The camera elevator of a pipe crawler stands on two upright side plates over the body's lid. This part ties them together near the middle and props them on the lid. 150 a year, outdoors and in sewage.

Heights are from the lid; lengths from the line of the plates' screw holes.

- Side plates: inner faces 52 mm apart, each with two M4 screws at 10 and 20 mm height.
- A gas valve stands 19 mm behind the line, on the centreline. Its 25 mm cap, 13 mm high, must lift straight out.
- A 6.8 mm cable leaves its plug on the centreline, 41 mm ahead of the line, and leans forward as it rises. It is 146 mm long between its two grips, and must not kink on the bar.
- The lid's front edge lies 1 mm behind the line.
- Load: pressed down onto the lid when the camera is pushed.
- The height of the prop must be adjustable, as the plates' fit varies.

Two screws in each end, 10 mm apart, stop the plates from turning on the bar, so it is 20 mm tall and 10 mm thick. It hangs 5 mm clear of the lid.

Props right under the bar would stand on the lid's front edge. Two ears therefore reach back on either side of the valve with 28 mm between them, 1.5 mm more than the cap needs on each side. Each ear has an M4 thread 8.5 mm long for a screw whose tip stands on the lid. Turning it sets the height.

A shallow conical scoop, 5 mm deep, takes away the middle of the upper front edge, so that a cable leaning there would meet a slope and not a corner. This cable cannot reach it: the way from grip to grip over that edge is at least 150 mm, even with the elevator upright, and the cable has 146 mm. The scoop is not needed and can be left out. The bar is milled from 6061 flat bar and anodised.

The part in CadQuery (millimetres):

```python
"""Cross bar. The origin is on the crawler's middle axle: the lid's top is z = 47, the line of the plates' screw holes y = -15."""

import cadquery as cq

SIDES = (1, -1)  # the crawler's left (+x) and right (-x); its nose points to -y

PITCH = {4: 0.7}
LEAD_IN = 0.4
TOP = 47
STUD_H = 5
PLATE_X = 26
BAR_Z, BAR_T, CROSS_BAR_Y = TOP + STUD_H, 10, -15
BAR_HOLES = [(CROSS_BAR_Y, BAR_Z + 1.5 * BAR_T), (CROSS_BAR_Y, BAR_Z + BAR_T / 2)]
CROSS_BAR_TOP, SCOOP_Y, SCOOP_R, SCOOP_DEPTH = BAR_Z + 2 * BAR_T, -46, 31, 5  # the scoop slopes the middle of the upper front edge
STEADY_SCREWS = [(s * 20, -1) for s in SIDES]  # their tips stand on the lid


def tap(places, d, depth):
    """A blind thread, drilled two pitches deeper."""
    thread = places.circle(d / 2).extrude(-depth)
    drill = places.circle((d - PITCH[d]) / 2).extrude(-(depth + 2 * PITCH[d]))
    return thread.union(drill)


back = CROSS_BAR_Y + BAR_T / 2
bar = cq.Workplane("XY", origin=(0, CROSS_BAR_Y, BAR_Z)).box(
    2 * PLATE_X, BAR_T, 2 * BAR_T, centered=(True, True, False)
)

# two ears, between which the valve cap comes out
half = [(PLATE_X, back), (PLATE_X - 1, back + 3), (PLATE_X - 1, 6), (14, 6), (14, back + 0.5)]
ears = (
    cq.Workplane("XY", origin=(0, 0, BAR_Z + BAR_T))
    .polyline(half + [(-x, y) for x, y in reversed(half)])
    .close()
    .extrude(BAR_T)
    .edges("|Z")
    .edges(">Y")
    .fillet(3)
    .edges("|Z")
    .edges(cq.selectors.BoxSelector((-15, back + 0.4, BAR_Z), (15, back + 0.6, CROSS_BAR_TOP)))
    .fillet(10)
)

bar = (
    bar.union(ears)
    .copyWorkplane(cq.Workplane("XY", origin=(0, 0, CROSS_BAR_TOP)))
    .pushPoints(STEADY_SCREWS)
    .cboreHole(4, 8, 1.5, BAR_T)
)

scoop_h = SCOOP_DEPTH + LEAD_IN
scoop = cq.Solid.makeCone(
    SCOOP_R - scoop_h, SCOOP_R, scoop_h, cq.Vector(0, SCOOP_Y, CROSS_BAR_TOP - scoop_h), cq.Vector(0, 0, 1)
)
bar = bar.cut(cq.Workplane(obj=scoop))

end_taps = tap(cq.Workplane("YZ", origin=(PLATE_X, 0, 0)).pushPoints(BAR_HOLES), 4, 9.5)
result = bar.cut(end_taps).cut(end_taps.mirror("YZ"))
```
